- Lets a bolt hold a centrifuge rotor in either of two positions, half a turn apart, while a robot loads plates. Play between bolt and rotor: at most 0.1°.
- Datum: a shoulder on the vertical spindle. Below it the spindle is 19 mm thick, and a coupling begins 17 mm down. The spindle's flat, 0.5 mm deep, lies a quarter turn from the bolt in both positions.
- It turns inside a 56 mm bore at 5,500 rpm.
- The bolt is 7.97 mm thick and comes in radially, 7 mm below the shoulder, to a radius of 22 mm. Its height may be off by 0.2 mm.
- A key for an M6 set screw reaches in at the same height, a quarter turn from the bolt.
- Worst load: the motor's peak torque, 5 N m.
- 40 needed a year.

Play falls with radius, so the disc fills the bore: 54 mm across, with 1 mm of gap. The bolt's recesses are 8 mm wide. 0.03 mm of play at a mean radius of 24.5 mm is 0.07°.

A round hole would have to match the bolt in height as well, and would jam at 0.2 mm of error. So the recesses are notches, open at the top and 12 mm deep in a disc 14 mm thick. They guide the bolt sideways and leave 1 mm below it. Their flanks run straight for 5 mm, as far as the bolt reaches. Both are milled to a gauge pin in one set-up, which keeps them half a turn apart.

5 N m at that radius is about 200 N on the bolt, little for stainless 303. The disc is turned and bored to 19 mm. An M6 set screw bears on the spindle's flat, a quarter turn from the notches, where the metal is whole.

The part in CadQuery (millimetres):

```python
"""Index disc. Its two notches hold the bolt sideways, and leave it room in height. z points up; the disc's top lies against the spindle's shoulder, at z = -114."""

import cadquery as cq

LEAD_IN = 0.5


def both(half, middle=0):
    return (middle - half, middle + half)


BEARINGS = {"684": (4, 9, 4), "625": (5, 16, 5), "688": (8, 16, 5), "608": (8, 22, 7), "6000": (10, 26, 8), "6804": (20, 32, 7), "6206": (30, 62, 16)}
SERVO_80 = dict(frame=80, pilot=70, pcd=90, bolt=6, flange=8, shaft=19, out=40)
BOWL_Z = (-37, 130)
BOWL_FLOOR_T = 10
BOWL_UNDER = BOWL_Z[0] - BOWL_FLOOR_T
HOUSING_Z = (BOWL_UNDER - 60, BOWL_Z[0] + 25)
SHAFT_SEAL_H = 7
HOUSING_WEB = 3
SPINDLE_RING_W = BEARINGS["6206"][2]
SPACER_L = 50
UPPER_RING_TOP = HOUSING_Z[1] - SHAFT_SEAL_H - HOUSING_WEB
SPINDLE_BEARINGS = (UPPER_RING_TOP - SPINDLE_RING_W, UPPER_RING_TOP - 2 * SPINDLE_RING_W - SPACER_L)
SPINDLE_THREAD = (-SPINDLE_BEARINGS[1] - 1, 10 - SPINDLE_BEARINGS[1])
INDEX_D, INDEX_Z, INDEX_IN, INDEX_NOTCH = 54, (-SPINDLE_THREAD[1] - 14, -SPINDLE_THREAD[1]), 5, 12  # a bolt in this disc holds the rotor in either position, within 0.07 degrees
LOCK_D = 8

middle = sum(INDEX_Z) / 2

part = (
    cq.Workplane("XY", origin=(0, 0, INDEX_Z[0]))
    .circle(INDEX_D / 2)
    .circle(SERVO_80["shaft"] / 2)
    .extrude(INDEX_Z[1] - INDEX_Z[0])
    .faces(">Z")
    .edges(cq.selectors.RadiusNthSelector(0))
    .chamfer(LEAD_IN)
)

radial_hole = cq.Workplane("YZ", origin=(0, 0, middle)).circle(6 / 2).extrude(INDEX_D)

notches = (
    cq.Workplane("XY", origin=(0, 0, INDEX_Z[1]))
    .pushPoints([(0, y) for y in both(INDEX_D / 2)])
    .slot2D(2 * INDEX_IN + LOCK_D, LOCK_D, 90)
    .extrude(-INDEX_NOTCH)
)

result = part.cut(radial_hole).cut(notches)
```
